Staff change a vending machine's receipt roll from the front. The printer's drawer comes out through a square pocket in the console, and this box forms the pocket's walls. The datum is the back face of the console's sheet, and the middle of the opening.

- Console opening: 124 × 124 mm with 14 mm corner radii. The box is fixed behind it for good, and no gap or raw corner may show.
- The drawer, 96 mm square, slides through on the same centre. It carries a 122 mm square cover plate in front, which forms the pocket's back when shut.
- The printer's housing starts 40 mm behind the datum.
- Fingers and wet cloths reach in. The finish matches the painted steel console.
- 120 a year.

The box joins a painted steel console for good, so it is of the same kind: 1.5 mm DC01, laser-cut, folded up on four sides, welded on and coated with the console.

Inside it measures 125 mm, 1 mm more than the opening. Its walls thus stand 0.5 mm back from the edge all round, and a small welding error does not show as a step into the opening. The four corners are welded shut from outside, right down to the back. Walls no longer than their bends, 122 mm, would leave a slit 2.1 mm wide down every corner. The opening's 14 mm radii would hide it only from straight ahead; at an angle it would show, and a wet cloth would drip through it behind the console. Each wall therefore runs on by 1.4 mm at both ends, to 124.8 mm, so that the inner edges stand only 0.14 mm apart for the weld to close. It does so only above its bend, which takes up the first 3 mm from the back; lower down, neighbouring walls would run into each other, and the weld fills the short gap that is left there.

The box is 39.5 mm deep overall, 0.5 mm less than the room before the printer's housing. Paint and folding error can add some 0.4 mm, which in a box of the full 40 mm would push the printer off its seat.

The back has a 104 mm square hole with 4 mm corner radii. It gives the drawer 4 mm on each side, enough for the scatter between printer and console. The rim that remains is 10.5 mm wide, and the drawer's cover plate laps over 9 mm of it, so the hole is covered when the drawer is shut.

CAD program (CadQuery, mm):

```python
"""Pocket box."""

import cadquery as cq

SHEET = 1.5
POCKET = (124, 124, 39.5)                                   # the printer's housing starts at 40
PAPER_WAY = 104

inside, rise = POCKET[0] + 1, POCKET[2] - 2 * SHEET
outside, length = inside + 2 * SHEET, inside - 0.2
flat = outside - 4 * SHEET                                  # the floor between its bends

# a channel with two bent walls, open towards the customer
channel = (
    cq.Workplane("XY")
    .box(outside, POCKET[2], flat, centered=(True, False, True))
    .edges("|Z and >Y")
    .fillet(2 * SHEET)
)
hollow = (
    cq.Workplane("XY")
    .box(inside, POCKET[2] - SHEET, flat, centered=(True, False, True))
    .edges("|Z and >Y")
    .fillet(SHEET)
)
channel = channel.cut(hollow)

# two crossed channels share the floor and give all four walls
box = channel.union(channel.rotate((0, 0, 0), (0, 1, 0), 90))

# above their bends the walls run on and all but meet; the corners are welded shut
middle = (inside + SHEET) / 2
walls = (
    cq.Workplane("XZ", origin=(0, rise, 0))
    .pushPoints([(-middle, 0), (middle, 0)])
    .rect(SHEET, length)
    .pushPoints([(0, -middle), (0, middle)])
    .rect(length, SHEET)
    .extrude(rise)
)
box = box.union(walls)

window = (
    cq.Workplane("XZ", origin=(0, POCKET[2], 0))
    .rect(PAPER_WAY, PAPER_WAY)
    .extrude(2, both=True)
    .edges("|Y")
    .fillet(4)
)

result = box.cut(window)
```
